- Job: carry 63 A from a socket's sleeve to a flexible copper core in an industrial plug.
- Datum: the pin's tip.
- Sleeve: takes an 8 mm pin, never over size after plating; the tip must find its way in with a few tenths of misalignment.
- Carrier: 8.15 mm hole; its rear face, at 74.5 mm, takes a 55 N withdrawal pull.
- Cover behind: stops the pin at 102.8 mm against 55 N of insertion. Its chamber is a hexagon 13.2 mm across flats, with a 10 mm cable entry.
- Core: 6 to 16 mm² in a ferrule, clamped by two M5 × 10 screws from one side at 2 Nm. Their 9.5 mm heads must stay behind a rim at 82 mm.
- Damp outdoor air.
- 120,000 a year. The maker moulds plastic and rubber and has a small turning shop, whose lathe works with one tool.

One piece of free-cutting brass, turned from 13 mm hexagon bar and nickel plated, avoids any joint between contact and terminal. The bar's own flats stop it turning in the chamber.

The shank is 7.95 mm, so the plating doesn't take it over 8. Its 49.6 mm² carries 63 A at 1.27 A/mm². The nose is rounded down to a 4.8 mm flat and leads into the sleeve. From nose to shoulder the diameter only grows, so one tool reaches it all.

The barrel is 28 mm long and starts at the 74.5 mm shoulder, which leaves 0.3 mm before the cover. A 7 mm bore, 20 mm deep, takes the ferrule through a countersunk mouth. The screws sit 5 and 15 mm from the end; the front head then clears the rim by 0.75 mm. Each has 3 mm of thread. At 2 Nm it presses with about 2,000 N, or 42 MPa over that thread's cylinder.

The part in build123d (millimetres):

```python
"""Phase pin. For the three phases and the neutral."""

from build123d import *

WALL = 3
PHASE_D = 8
PIN_AT = 1.5
SHROUD_L = 67
PIN_UNDER = 0.05  # off the diameter, so that the plated pin is not over size
TIP_FLAT, TIP_L = 0.6, 0.4  # of the pin's diameter
BOSS_H = 6
PHASE_AF = 13
BARREL_L = 28
BARREL_CHAMFER = 0.3
CORE_D, CORE_DEPTH, CORE_POINT, CORE_CHAMFER = 7, 20, 2.1, 0.6
TERMINAL_D = 5
TERMINALS_FROM_END = (5, 15)
FLOOR_BACK = SHROUD_L + WALL
BARREL_AT = FLOOR_BACK + BOSS_H
PIN_L = BARREL_AT + BARREL_L - PIN_AT


def section(*corners):
    """A face in the XZ plane through (r, z) corners; a third number rounds that corner."""
    with BuildSketch(Plane.XZ) as face:
        Polygon(*[corner[:2] for corner in corners], align=None)
        for r, z, *radius in corners:
            if radius:
                fillet(face.vertices().sort_by_distance((r, z, 0))[0], *radius)
    return face.sketch


def hexagon(across_flats):
    """With a flat toward +x."""
    return RegularPolygon(across_flats / 2, 6, major_radius=False, rotation=30)


d = PHASE_D - PIN_UNDER
across_flats = PHASE_AF

shoulder, face_r = PIN_L - BARREL_L, across_flats / 2 - BARREL_CHAMFER
with BuildPart() as contact:
    with BuildSketch(Plane.XY.offset(shoulder)):
        hexagon(across_flats)
    extrude(amount=BARREL_L)
    revolve(section((0, shoulder), (face_r, shoulder), (face_r + 2, shoulder + 2), (face_r + 2, PIN_L - 2), (face_r, PIN_L), (0, PIN_L)),
            mode=Mode.INTERSECT)
    with BuildSketch(Plane.XZ):
        with BuildLine():
            nose = RadiusArc((TIP_FLAT * d / 2, 0), (d / 2, TIP_L * d), -d / 2)
            Polyline(nose @ 1, (d / 2, shoulder), (0, shoulder), (0, 0), nose @ 0)
        make_face()
    revolve()
    with Locations((0, 0, PIN_L)):
        CounterSinkHole(CORE_D / 2, CORE_D / 2 + CORE_CHAMFER, CORE_DEPTH, 90)
    with Locations((0, 0, PIN_L - CORE_DEPTH - CORE_POINT / 2)):
        Cone(0, CORE_D / 2, CORE_POINT, mode=Mode.SUBTRACT)
    with BuildSketch(Plane.YZ):
        with Locations([(0, PIN_L - back) for back in TERMINALS_FROM_END]):
            Circle(TERMINAL_D / 2)
    extrude(amount=across_flats, mode=Mode.SUBTRACT)

result = contact.part
```
